Each arm of our quadcopter folds flat between two plates, and a hand screw locks it. I need the piece inside the arm that this screw pulls on. It also pins the arm's tube to its root.

Datum: the upper face of the bottom plate. The arm's axis runs 20 mm above it, and the top plate's underside is at 40 mm. The arm's outer tube is 34.925 mm across, with 10.1 mm holes above and below. Inside it lies the root, 33.1 mm outside and 30.6 mm bore, reamed 10.00 mm in line with those holes. Wires pass 7.4 mm either side of the hole's axis. The M5 x 0.8 screw comes up through the plate and ends 9.8 mm above the datum.

Lift pulls the arm up from the plate with 250 N here. During folding the piece slides over the plate. Quantity: 600 a year.

This piece has to fill a reamed hole, take an M5 thread and slide on a plate, so it is a turned pin with a foot. 7075 gives a strong thread at low mass.

The shank is 9.96 mm, which leaves 0.04 mm for adhesive in the root and 2.4 mm to the wires. At 38 mm long it passes both walls of the tube and stays 2 mm below the top plate. The foot is 12.7 mm across and 2.5 mm thick. It just fits the 2.54 mm between plate and tube, and gives the screw a broad face to clamp against.

The thread is 12 mm deep in a 15 mm hole, so the screw cannot bottom. The adhesive in the root's two walls carries the lift: 250/(2 x π x 10 x 1.26) = 3.2 MPa. Chamfers of 0.4 mm ease the shank in and keep the foot from scraping.

The part in build123d (millimetres):

```python
"""Lock post. Pins the tube to the root. Its foot stands on the bottom plate, and takes the lock screw."""

from build123d import *

UP = (Align.CENTER, Align.CENTER, Align.MIN)
Z = Vector(0, 0, 1)
M5_CORE = 4.2
LEAD_IN = 0.4
LOCK_POST_D, LOCK_POST_PLAY, LOCK_POST_L, LOCK_FOOT_D, LOCK_FOOT_T = 10, 0.04, 38, 12.7, 2.5
LOCK_THREAD = 5
LOCK_TAPPED = 12
LOCK_DRILLED = 15


def on(point, out):
    """The place of a screw, nut or washer on a face that looks along out."""
    return Plane(origin=point, z_dir=out).location


with BuildPart() as post:
    Cylinder(LOCK_FOOT_D / 2, LOCK_FOOT_T, align=UP)
    Cylinder((LOCK_POST_D - LOCK_POST_PLAY) / 2, LOCK_POST_L, align=UP)
    chamfer([*post.edges().group_by(Axis.Z)[0], *post.edges().group_by(Axis.Z)[-1]], LEAD_IN)
    Cylinder(M5_CORE / 2, LOCK_DRILLED, align=UP, mode=Mode.SUBTRACT)
    with Locations(on((0, 0, 0), -Z)):
        CounterSinkHole(LOCK_THREAD / 2, LOCK_THREAD / 2 + LEAD_IN, LOCK_TAPPED, 90)  # M5

result = post.part
```
